- Job: the gripping toe of a toy robot's hollow plastic leg, on smooth tables and floors.
- Datum: the leg's lower pin; x points outward, z up.
- The leg is open at its back (-x). Inside, a peg runs along x at z = -19 and ends at x = -3. It is 5.2 mm thick at its end and 5.4 mm at its root, with three ribs 0.3 mm proud.
- The leg's walls are 1.5 mm thick. Its front wall ends in a round tongue of 7.5 mm radius, lowest at z = -24.2. Below that the toe shows, level with the leg's outer surface, which bulges toward its middle.
- The leg is 17 mm wide at z = -10 and 11.4 mm at z = -31.
- Load: 1 N in walking, 11 N when a child leans on the robot.
- A child fits it by hand, without glue. It must not fall off.
- 600,000 a year.

Grip and a fit without glue both call for a soft material, so the foot is a solid TPE plug, injection moulded.

It goes in from the leg's open back. Its blind bore is 5.12 mm at the seat, slightly under the peg, and the ribs bite into it. The bore widens toward the peg's root at the peg's own draft, so it grips along its length. Rubber behind the bore closes it and hides the peg.

The body follows the inside of the leg with 0.1 mm of play and fills it up to z = -13.3, so the walls keep the foot from turning on its round peg.

The toe continues the leg's outer surface around the tongue, again with 0.1 mm of play. Because that surface bulges, the middle of the toe lies about 0.4 mm lower than the side walls, and rubber meets the floor first.

The gate is on the top face, out of sight inside the leg.

The model, in FreeCAD:

```python
"""Foot. A soft plug in the leg's lower end, stretched over a ribbed peg."""

import math
import FreeCAD as App
import Part
from FreeCAD import Vector

WALL = 1.5  # shells
DRAFT = 1.0
PLAY = 0.1  # a side, in running fits
TIGHT = 0.04  # on the diameter, in press fits
LEG_CROWN = [(-7, 19.1), (0.3, 18.4), (5.7, 15.2), (8.3, 8.6), (9.7, -1), (9.5, -10.6), (7.9, -18.5), (4.8, -25.3), (2.2, -28.4), (-1.8, -29.5)]
LEG_FALL, LEG_FALL_AT = 2.7, 10.5  # the crown falls so much at this distance from the middle
LEG_WIDTHS = [(9.9, 21), (8.5, -10), (5.7, -31)]  # half width, height
LEG_RIM_X = -12
LEG_END_Z = -24.2  # the crown ends here and shows the foot
FOOT_TOP = -13.3
FOOT_PEG_Z = -19
FOOT_PEG_D = 5.2
FOOT_PEG_END = -3


def polar(radius, angle, centre=(0, 0)):
    return centre[0] + radius * math.cos(math.radians(angle)), centre[1] + radius * math.sin(math.radians(angle))


def bearing(start, end):
    return math.degrees(math.atan2(end[1] - start[1], end[0] - start[0]))


def slope(angle):
    return math.tan(math.radians(angle))


def both_ways(wire, length):
    """Extrudes a profile in the XZ plane to both sides of it."""
    face = Part.Face(wire)
    face.translate(Vector(0, -length, 0))
    return face.extrude(Vector(0, 2 * length, 0))


def bore(shape, x, z, d, length, seat=2.8):
    """A drafted hole along -x that ends in a short straight seat."""
    rest = length - seat
    inward = Vector(-1, 0, 0)
    shape = shape.cut(Part.makeCone(d / 2 + rest * slope(DRAFT), d / 2, rest, Vector(x, 0, z), inward))
    return shape.cut(Part.makeCylinder(d / 2, seat, Vector(x - rest, 0, z), inward))


def leg_crown(inset):
    """The leg's domed outer face, as a solid that reaches past its rim and its sides."""
    sections = []
    for y, fall in ((-LEG_FALL_AT, LEG_FALL), (0, 0), (LEG_FALL_AT, LEG_FALL)):
        points = []
        for k, (x, z) in enumerate(LEG_CROWN):
            inward = bearing(LEG_CROWN[max(k - 1, 0)], LEG_CROWN[min(k + 1, len(LEG_CROWN) - 1)]) - 90
            u, v = polar(inset + fall, inward, (x, z))
            points.append(Vector(u, y, v))
        top, tip = (Vector(LEG_RIM_X - 2 - inset, y, p.z) for p in (points[0], points[-1]))
        curve = Part.BSplineCurve()
        curve.interpolate(Points=points, Parameters=[0, 7.3, 13.6, 20.7, 30.4, 40, 48, 55.5, 59.5, 63.6])
        lines = [Part.makeLine(a, b) for a, b in ((points[-1], tip), (tip, top), (top, points[0]))]
        sections.append(Part.Wire([curve.toShape()] + lines))
    return Part.makeLoft(sections, True, False, False, 8)


def leg_sides(inset):
    """The room between the leg's two flat sides."""
    sections = []
    for x in (LEG_RIM_X - inset, 12):
        less = inset + (x - LEG_RIM_X) * slope(DRAFT)
        left = [Vector(x, less - w, z) for w, z in LEG_WIDTHS]
        right = [Vector(x, w - less, z) for w, z in reversed(LEG_WIDTHS)]
        sections.append(Part.Wire([
            Part.Arc(*left).toShape(),
            Part.makeLine(left[-1], right[0]),
            Part.Arc(*right).toShape(),
            Part.makeLine(right[-1], left[0]),
        ]))
    return Part.makeLoft(sections, True, True)


def leg_rim(shift=0):
    """All that lies behind the leg's open side."""
    def at(x, z):
        return Vector(x + shift, 0, z)

    outline = [(-0.8, -30), (-0.8, -45), (-30, -45), (-30, 36), (-3.6, 36), (-4.6, 15.9), (-7, 15.7)]
    edges = [Part.makeLine(at(*a), at(*b)) for a, b in zip(outline, outline[1:])]
    edges.append(Part.Arc(at(-7, 15.7), at(-9.7, 14.2), at(-10.5, 11)).toShape())
    edges.append(Part.makeLine(at(-10.5, 11), at(-6.5, -16)))
    edges.append(Part.Arc(at(-6.5, -16), at(-4.6, -24.2), at(-0.8, -30)).toShape())
    return both_ways(Part.Wire(edges), 25)


def leg_mouth(less=0):
    """The notch at the leg's lower end, where the foot shows."""
    mouth = Part.makeBox(26, 16, LEG_END_Z + 3 + 40, Vector(LEG_RIM_X, -8, -40))
    return mouth.cut(Part.makeCylinder(7.5 + less, 26, Vector(LEG_RIM_X, 0, LEG_END_Z + 7.5), Vector(1, 0, 0)))


toe = leg_crown(0).common(leg_mouth(PLAY))

foot = leg_crown(WALL + PLAY).fuse(toe).removeSplitter()
foot = foot.common(leg_sides(WALL + PLAY))
above = [(-18, FOOT_TOP + 0.2), (14, FOOT_TOP - 0.4), (14, 24), (-18, 24), (-18, FOOT_TOP + 0.2)]
foot = foot.cut(both_ways(Part.makePolygon([Vector(x, 0, z) for x, z in above]), 14))
foot = foot.cut(leg_rim(0.2))
foot = bore(foot, 9, FOOT_PEG_Z, FOOT_PEG_D - 2 * TIGHT, 9.2 - FOOT_PEG_END, 3)

result = foot.removeSplitter()
Part.show(result)
```
